Middle bar of a low, wide fork that lifts dollies. The two outer tines stop short of the tip, because casters stand there; from that point this bar takes the load forward under a thin deck.

Datum: x from the fork's heel toward the tip, z from the top of the fixed support leg below, with the fork lowered.
- Deck: underside at z 42.4, screwed down from above.
- Cross ribs to weld to: one ends at x 56; two more meet the bar's sides at x 306 to 331.
- Tip bar: its rear edge is at x 455, z 23.5 upward.
- On the leg: a pivot with steel lugs, x 350 to 420, up to z 22; and a fragile scanner from x 441, up to z 20. If the fork sags under a load, it must never rest on the scanner.

Load: 1.54 kN spread over the last 136 mm of a 480 mm fork, and three times that without yielding. 300 a year.

The bar needs depth where it can have it and must step over two things on the leg. That is a side profile, so it is laser-cut from 25.4 mm S355 plate and welded to ribs and tip bar.

Along most of its length it is 38.5 mm deep and runs 4 mm above the leg. Over the pivot a notch, x 344 to 423, lifts the underside to z 24, and the end over the scanner has the same height. That leaves 2 mm above the lugs but 4 above the scanner, so a sagging fork lands on steel first.

The notch is the weak section, 25.4 × 18.5 mm, or 1,440 mm³. The load beyond it gives 1.54 kN × 68 mm = 105 N·m, or 73 MPa. Three times that is 218, under the 345 of this plate. The notch's inner corners are rounded, 5 mm toward the heel and 3 toward the tip.

Three M4 threads in the top edge hold the deck; they are tapped after welding.

CAD program (OpenSCAD, mm):

```openscad
// Spine.
// The middle bar of the fork, notched over the leg's pivot. Under a lowered load
// it lands on the pivot's lugs, before its end can touch the scanner.
// Drawn in side view: x is 434 at the fork's heel, and y is 39.05 at the top of the leg.

$fn = 96;
eps = 0.01;

HEAVY_T = 3.04;
PLATE_25 = 25.4;
PITCH = 0.7;  // M4, ISO 261 coarse
TAP_DRILL = 3.3;
LENGTH = 914;
DECK_Z = 84.5;
TINE_Z = 43;
TINE_TOP = DECK_Z - HEAVY_T;
RIB = 25;
RIB_X = 465;
SPINE_END_X = 869;
TIP_BAR = [20, 22];
SPINE_NOTCH_X = [778, 857];  // over the leg's pivot
TIP_X = LENGTH - TIP_BAR[0];
LIP_Z = DECK_Z - TIP_BAR[1];
LEDGE = 5;
SPINE_SCREW_X = [530, 700, 870];

start = RIB_X + RIB;
heel = SPINE_NOTCH_X[0];
toe = SPINE_NOTCH_X[1];
high = LIP_Z + 0.5;
end = TIP_X - LEDGE;

// A hole that runs from the origin down z.
module bore(d, depth) {
    translate([0, 0, -depth])
        cylinder(d = d, h = depth + eps);
}

// A blind thread, drilled three pitches deeper.
module tapped(d, depth) {
    bore(d, depth);
    bore(TAP_DRILL, depth + 3 * PITCH);
}

// The notch over the pivot, with its upper corners rounded.
module notch() {
    hull() {
        translate([heel, TINE_Z - eps]) square([toe - heel, eps]);
        translate([heel + 5, high - 5]) circle(r = 5);
        translate([toe - 3, high - 3]) circle(r = 3);
    }
}

// The step under the tip, with its inner corner rounded.
module step() {
    hull() {
        translate([SPINE_END_X, TINE_Z - eps]) square([end - SPINE_END_X + eps, eps]);
        translate([SPINE_END_X + 3, high - 3]) circle(r = 3);
        translate([end, TINE_Z - eps]) square([eps, high - TINE_Z + eps]);
    }
}

module spine() {
    difference() {
        linear_extrude(height = PLATE_25)
            difference() {
                translate([start, TINE_Z]) square([end - start, TINE_TOP - TINE_Z]);
                notch();
                step();
            }
        for (x = SPINE_SCREW_X)
            translate([x, TINE_TOP, PLATE_25 / 2])
                rotate([-90, 0, 0])
                    tapped(4, 11);
    }
}

spine();
```
